- Job: carries the upper level of linen in a dresser's cupboard. The buyer can lift it out and move it to other pin holes.
- Datum: the left wall's inner face and the case's front edge. The right wall is at 558 mm, the back at 411.
- Supports: four steel pins, 5 in diameter, two in each wall, centred 72 and 360 behind the front edge. They stand 8.5 out of the wall, the first 1.5 being a 7 mm collar.
- Obstacle: an upright strip, 22 × 22, fills the left rear corner over the full height.
- Front edge: takes a 3 mm wooden strip whose face lies 31 behind the case's front edge.
- Load: 12 kg of linen, spread out and left for years; sag under 1 mm.
- It must not slide forward off its pins when linen is dragged out.
- Dry room; 3,000 a year.

Standing load over a 554 mm span decides the material. In 15 mm plywood, 375 deep, with a stiffness of 7 GPa, 118 N sags 5 × 118 × 554³ / (384 × 7,000 × 105,500) = 0.35 mm. MDF of that thickness, at about 3 GPa, would start at 0.8 and creep past the limit.

The panel stops 2 mm short of the back and of both walls, where the pins' collars need 1.5. Four sockets in its underside, 6 wide and 5 deep, drop over the pins and stop it sliding forward. They run 11 in from the edges; the pins reach 6.5. Above them 10 mm of wood remains.

The corner notch is 24 × 24, leaving 4 mm to the strip on both sides. The router leaves a 10 mm radius inside, and with only 2 mm of room the strip's corner would hit it.

Outline, notch and sockets are all cut from one side, underside up. Then the shelf is painted.

CAD program (CadQuery, mm):

```python
"""Shelf. The origin is the panel's left front corner, at its underside: 2 mm from the left wall, 34 behind the case's front edge."""

import cadquery as cq

DEPTH = 457
LEDGE = 21
BACK_T = 25  # the back is the counterweight, 21 kg, for a child on an open drawer or on the door
CUPBOARD_W = 558
POST = 22  # section of the upright strip in the left rear corner
LIP = 3  # solid lipping on the plywood edges that show
CASE_D = DEPTH - LEDGE
INSIDE_D = CASE_D - BACK_T
SHELF_Y = 31
SHELF_T = 15
SHELF_PLAY = 2
SHELF_W, SHELF_D = CUPBOARD_W - 2 * SHELF_PLAY, INSIDE_D - SHELF_Y - LIP - SHELF_PLAY
SHELF_NOTCH_R, SOCKET_W, SOCKET_L = 10, 6, 11  # notch for the corner strip; sockets that keep the shelf on its pins
PIN_Y = (72, 360)
PIN_D = 5

notch = POST + SHELF_PLAY
corner = (
    cq.Workplane("XY", origin=(0, SHELF_D, 0))
    .rect(2 * notch, 2 * notch)
    .extrude(SHELF_T)
    .edges("|Z")
    .fillet(SHELF_NOTCH_R)
)
sockets = (
    cq.Workplane("XY")
    .pushPoints([(x, y - SHELF_Y - LIP) for x in (0, SHELF_W) for y in PIN_Y])
    .slot2D(2 * SOCKET_L, SOCKET_W)
    .extrude(PIN_D)
)
shelf = (
    cq.Workplane("XY")
    .box(SHELF_W, SHELF_D, SHELF_T, centered=False)
    .cut(corner)
    .cut(sockets)
)

result = shelf
```
